At the tip of each drone arm a white lamp shines outward through a window in the motor's pod, and this piece closes the window against rain and the propellers' wash. From the pod's vertical axis, the pod's wall runs from radius 24.8 to 27 mm; the window is 19.2 mm high and spans 72° to each side of the arm's line. Behind it, two plastic posts at ±61° offer faces at radius 24.7 mm with holes for 2.2 mm thread-forming screws, and the lamp's flat board, 29 × 16 mm, has its front 18.1 mm out. The light should spread widely, and the piece must come off for a change of lamp. A year's output is 400.

Light has to pass, so the lens is printed in clear resin. Its hollow side faces down in the printer, which keeps support marks off the outer face.

It fills the window with little play: 18.6 mm high in 19.2, and 71° to each side instead of 72°. That play is a slit, 0.3 mm above and below and about 0.45 mm at the ends, and left open it would let driven rain creep through to the lamp. Once the screws are in, a 2 mm bead of neutral-cure silicone therefore runs all round, in the corner between lens and pod; a blade cuts it for a change of lamp, after which a fresh bead is run and left a day to cure. The front bulges to radius 33 mm with rounded edges. Over the middle 52° to each side it is hollow, with walls of about 1.6 mm, and the lamp shines through there.

Toward the ends, at ±61°, it stays solid. Here the screws pass holes of 2.5 mm, and recesses of 4.8 mm sink their heads to radius 28.5 mm. That leaves 3.8 mm of resin between head and post, which suits a brittle material better than a thin wall would. The inner face lies at radius 24.7 mm, directly on the posts.

CAD program (FreeCAD, mm):

```python
"""Lens."""

import math

import FreeCAD as App
import Part
from FreeCAD import Vector

SIDES = (1, -1)
TAPPING_CLEAR = 2.5
PLAY = 0.3  # between a printed piece and its neighbour
POD_R = 27
POD_BORE_R = 24.8
LENS_ANGLE, LENS_H, LENS_R, LENS_TIP, LENS_WALL = 72, 9.6, 33, 1.5, 1.6  # half angle and half height
LENS_SCREW_ANGLE, LENS_SEAT_R = 61, 28.5
AXIS = Vector(0, 0, 1)


def inset(points, by):
    """A counterclockwise polygon with each side moved inward."""
    moved = []
    for a, b, c in zip(points[-1:] + points[:-1], points, points[1:] + points[:1]):
        m, n = (Vector(p[1] - q[1], q[0] - p[0], 0).normalize() for p, q in ((a, b), (b, c)))
        corner = Vector(b[0], b[1], 0) + (m + n) * (by / (1 + m.dot(n)))
        moved.append((corner.x, corner.y))
    return moved


def sweep(wire, half_angle):
    """A profile in the XZ plane, revolved to both sides of the X axis."""
    face = Part.Face(wire)
    face.rotate(Vector(0, 0, 0), AXIS, -half_angle)
    return face.revolve(Vector(0, 0, 0), AXIS, 2 * half_angle)


def hole(direction, diameter, low, high):
    """A round cutter from low to high along a direction from the origin."""
    return Part.makeCylinder(diameter / 2, high - low, direction * low, direction)


LENS_SCREW_DIRECTIONS = [
    App.Rotation(AXIS, s * LENS_SCREW_ANGLE).multVec(Vector(1, 0, 0)) for s in SIDES
]

height, span, seat = LENS_H - PLAY, LENS_ANGLE - 1, POD_BORE_R - 0.1  # a bead of silicone seals the play all round
outer = [(seat, -height), (POD_R, -height), (LENS_R, -LENS_TIP), (LENS_R, LENS_TIP), (POD_R, height), (seat, height)]
inner = [(seat - 1, -height + LENS_WALL), *inset(outer, LENS_WALL)[1:-1], (seat - 1, height - LENS_WALL)]

# The two corners at the tip are rounded
tip_r = 4
turn = math.atan2(LENS_R - POD_R, height - LENS_TIP)
flat = LENS_TIP - tip_r * math.tan(turn / 2)
top = [
    Vector(LENS_R - tip_r + tip_r * math.cos(a), 0, flat + tip_r * math.sin(a))
    for a in (0, turn / 2, turn)
]
bottom = [Vector(p.x, 0, -p.z) for p in reversed(top)]
sides = Part.makePolygon(
    [top[-1]] + [Vector(x, 0, z) for x, z in outer[4:] + outer[:2]] + [bottom[0]]
)
profile = Part.Wire(
    sides.Edges
    + [
        Part.Arc(*bottom).toShape(),
        Part.LineSegment(bottom[-1], top[0]).toShape(),
        Part.Arc(*top).toShape(),
    ]
)
lens = sweep(profile, span)

pocket = Part.makePolygon([Vector(x, 0, z) for x, z in inner + inner[:1]])
lens = lens.cut(sweep(pocket, LENS_SCREW_ANGLE - 9))

for direction in LENS_SCREW_DIRECTIONS:
    lens = lens.cut(hole(direction, TAPPING_CLEAR, seat - 1, LENS_R))
    lens = lens.cut(hole(direction, 4.8, LENS_SEAT_R, LENS_R + 1))

result = lens
Part.show(result)
```
